We are fitting a touchscreen to a painted steel door and need the frame that surrounds it on the outside. Datum: centre of the screen, on the door's face.

- Visible screen: 304 x 228. The computer's body, 326 x 251, comes through the door flush with its face; the frame must hide the gap round it.
- Behind the 2.66 mm door, the computer's 2 mm ears have 4.5 mm holes at (±173, ±120).
- Two 40 mm speakers are centred at (±96, 172). Their ears have the same holes 26 mm to each side. Sound must get out.
- A 16 mm panel lamp stands at (46, 173).

Everything is held from behind, with no fixings visible in front. Stay within 440 x 450. Hands and cleaning cloths touch it. It sits on electrical equipment, so it must not feed a fire. 300 a year, and no money for a mould.

Without a mould, the frame is routed from 15 mm flame-retardant PC-ABS sheet. Every inside corner then needs a radius; the screen opening has 2.5 mm.

The outline is 408 x 415 mm, with room above the screen for lamp and speakers. The 304 x 228 opening laps the computer's body by about 11 mm on each side, which hides the gap. The outer edge is bevelled at 30 degrees over 11 mm, so that the thick frame does not present a square edge to hands there. The front edge of the screen opening has a 1 mm chamfer all round, because fingers meet it whenever they use the screen, and the outer bevel does nothing for them there.

Eight blind holes, 3.3 mm in diameter and 11 mm deep, are drilled from the back. Tapping screws pass through the ears and the door into them, so one set of screws holds computer, speakers and frame. About 3 mm of plastic remains in front of the drill points.

Each speaker has eleven 4 mm holes at 6 mm pitch. The lamp gets a 16.5 mm hole.

CAD program (CadQuery, mm):

```python
"""Bezel. Its front face is on z = 0; the door's face, where the brief has its datum, is at z = -15."""

from math import radians, tan

import cadquery as cq

SIDES = (-1, 1)
BEZEL = (408, 415, 15)
BEZEL_R = 8
BEVEL = 11
BEVEL_ANGLE = 30
BEVEL_R = 6
SCREEN = (304, 228)
SCREEN_R = 2.5
SCREEN_CHAMFER = 1  # on the opening's front edge, where fingers meet it
SPEAKER_AT, SPEAKER_HOLE, SPEAKER_PITCH = [(-96, 172), (96, 172)], 4, 6
LAMP_AT = (46, 173)
LAMP_D = 16
PC_SCREWS = (346, 240)
SPEAKER_EAR_X = 26
PILOT_D = 3.3
PILOT_DEPTH = 11


def corners(width, height, x=0, y=0):
    return [(x + i * width / 2, y + j * height / 2) for i in SIDES for j in SIDES]


def drill(points, d, depth):
    """Round holes that go into the piece from its face."""
    return cq.Workplane("XY").pushPoints(points).circle(d / 2).extrude(-depth)


def flat(width, height, t, radius=3, taper=0):
    """A plate with its face on z = 0."""
    outline = cq.Sketch().rect(width, height).vertices().fillet(radius)
    return cq.Workplane("XY", origin=(0, 0, -t)).placeSketch(outline).extrude(t, taper=taper)


BEZEL_SCREWS = corners(*PC_SCREWS) + [(x + s * SPEAKER_EAR_X, z) for x, z in SPEAKER_AT for s in SIDES]
SPEAKER_HOLES = [(x + i * SPEAKER_PITCH, z + j * SPEAKER_PITCH) for x, z in SPEAKER_AT for i in range(-2, 3) for j in (-1, 0, 1) if abs(i) + abs(j) < 3]

width, height, t = BEZEL
run = t / tan(radians(BEVEL_ANGLE))  # the bevel runs out past the corners
reach = [size / 2 + SCREEN_CHAMFER for size in SCREEN] + [SCREEN_CHAMFER]
screen_edge = cq.selectors.BoxSelector([-r for r in reach], reach)  # leaves out the frame's outer edges
bezel = (
    flat(width + 2 * (run - BEVEL), height + 2 * (run - BEVEL), t, BEVEL_R + run, taper=90 - BEVEL_ANGLE)
    .intersect(flat(width, height, t, BEZEL_R))
    .cut(flat(*SCREEN, t, SCREEN_R))
    .faces(">Z").edges(screen_edge).chamfer(SCREEN_CHAMFER)
    .cut(drill(SPEAKER_HOLES, SPEAKER_HOLE, t))
    .cut(drill([LAMP_AT], LAMP_D + 0.5, t))
)

# pilot holes from the back, with a drill point at the end
floor = PILOT_DEPTH - t
pilot = (
    cq.Workplane("XZ")
    .polyline([(0, -t), (PILOT_D / 2, -t), (PILOT_D / 2, floor), (0, floor + 0.3 * PILOT_D)])
    .close()
    .revolve(360, (0, 0, 0), (0, 1, 0))
    .val()
)
pilots = cq.Workplane("XY").pushPoints(BEZEL_SCREWS).eachpoint(lambda loc: pilot.moved(loc))

result = bezel.cut(pilots)
```
